This small three-cornered piece closes a cargo carrier's hull where the narrow nose widens above a wheel.

Corners on the hull's inner surface, with x from the centre line, y forward from the vehicle's middle and z above ground:

- A: 246, 1,324, 657
- B: 280, 1,145, 657
- C: 444, 1,305, 776

Requirements:

- Along A-B it meets an upright 3 mm plate, whose thickness lies outside the inner surface and whose top edge is cut square at z 657.
- Along B-C and C-A it meets two further hull plates. All three neighbours are steel, and the seams must be tight.
- The wheel throws stones and mud at it from below, and may pass 20 mm away. Nothing may stand more than 10 mm out from the inner surface.
- Four per vehicle, two of each hand; 80 a year.

Three corners always lie in one plane, so a flat laser-cut plate does it, with no fold. I take 3 mm S355: it welds to the 3 mm plate beside it without a step in thickness, and stays well inside the 10 mm limit. Being flat and square-edged, the same plate turned over serves the other hand, so all 80 are cut to one drawing.

One edge needs care. The flare leans out over the upright plate at 32° to the horizontal, and its thickness lies on the underside. Cut right up to line A-B, it would run into the upright plate's top edge. It clears that edge once it is cut back by about 2.55 mm, so I move this edge in by 2.7 mm and let the weld fill the corner. The other two edges stay on their lines. Paint goes on after welding.

CAD program (FreeCAD, mm):

```python
"""Flare, laid flat: corner A is the origin, x runs along A-B, and z points out of the hull from the inner surface.

The hull corners below count y to the rear, so the brief's y values are negative there.
"""

import math
import FreeCAD as App
import Part
from FreeCAD import Vector


def tan(degrees):
    return math.tan(math.radians(degrees))


PLATE = 3
WAIST_Z = 657
NOSE_X, CHIN_Y = 280, 1145
RIDGE_Y, BOW_SWEEP, BOW_RAKE = 1385, 14, 14.5
BOW_CORNER_X = 246
FLARE_X, FLARE_Z = 444, 776  # the tyre passes 20 off at full lock, roll and bump together


def inset(corners, by):
    """An anticlockwise outline whose edges (by number) are moved inward."""
    points = [Vector(x, y, 0) for x, y in corners]
    ways = [(b - a).normalize() for a, b in zip(points, points[1:] + points[:1])]
    starts = [p + Vector(-w.y, w.x, 0) * by.get(k, 0) for k, (p, w) in enumerate(zip(points, ways))]
    moved = [starts[k] + ways[k] * ((starts[k - 1] - starts[k]).cross(ways[k - 1]).z / ways[k].cross(ways[k - 1]).z) for k in range(len(points))]
    return [(p.x, p.y) for p in moved]


def facet_plane(corners):
    """The inner face of a plate whose corners run anticlockwise, seen from outside."""
    first, second, last = Vector(*corners[0]), Vector(*corners[1]), Vector(*corners[-1])
    along = (second - first).normalize()
    normal = along.cross(last - first).normalize()
    return App.Placement(first, App.Rotation(along, normal.cross(along), normal, "ZXY"))


def laid_flat(corners, by=None):
    to_local = facet_plane(corners).inverse()
    points = [to_local.multVec(Vector(*c)) for c in corners]
    return inset([(p.x, p.y) for p in points], by or {})


def bow_y(x, z):
    """The raked, swept plane of the bow."""
    return -RIDGE_Y + x * tan(BOW_SWEEP) - (z - WAIST_Z) * tan(BOW_RAKE)


def on_bow(x, z):
    return (x, bow_y(x, z), z)


CHIN_HIGH = (NOSE_X, -CHIN_Y, WAIST_Z)
BOW_CORNER, FLARE_TIP = on_bow(BOW_CORNER_X, WAIST_Z), on_bow(FLARE_X, FLARE_Z)
FLARE = [BOW_CORNER, CHIN_HIGH, FLARE_TIP]
corners = laid_flat(FLARE, {0: 2.7})
thickness = PLATE

outline = Part.makePolygon([Vector(x, y, 0) for x, y in corners + corners[:1]])
result = Part.Face(outline).extrude(Vector(0, 0, thickness))
Part.show(result)
```
